Grippers on a palletizing robot are changed by the customer, and must come back to the same centre each time. The robot's flange and the gripper's plate both have a recess but no spigot. A loose piece between them has to do the centring.

Measured from the plane where the two meet:
- flange recess: 80 mm H7, 8 mm deep, with six M10 screw heads flush in its floor on a 56 mm circle
- gripper recess: 80 mm, 7 mm deep, in aluminium
- the two faces must close fully
- sideways load up to 1.9 kN; other screws and a dowel carry the torque
- fits and comes out by hand

300 are needed each year.

Two equal recesses face each other, so a plain ring that fills both is enough. I turn it from C45 tube to 79.96 mm, which slides into the 80 mm bores by hand and holds the centre within a few hundredths.

The recesses are 15 mm deep together. The ring is 14.8 mm long, so the flange and plate meet before it bottoms. It covers the flange's screw heads in part, but they are flush, so it needs no notches.

With a 64 mm bore the wall is 8 mm. The load is small: 1.9 kN over the 80 × 5.4 mm that the chamfers leave in the gripper's recess is 4.4 MPa, which the aluminium bears easily. Chamfers of 0.8 mm on all edges start the ring in both bores.

CAD program (CadQuery, mm):

```python
"""Centring ring."""

import cadquery as cq

LEAD_IN = 0.8
SLIP = 0.04

TOOL_RECESS = (80, 8)

result = (
    cq.Workplane("XY", origin=(0, 0, -7))
    .circle((TOOL_RECESS[0] - SLIP) / 2)
    .circle(64 / 2)
    .extrude(TOOL_RECESS[1] - 0.2 + 7)
    .faces("|Z")
    .edges()
    .chamfer(LEAD_IN)
)
```
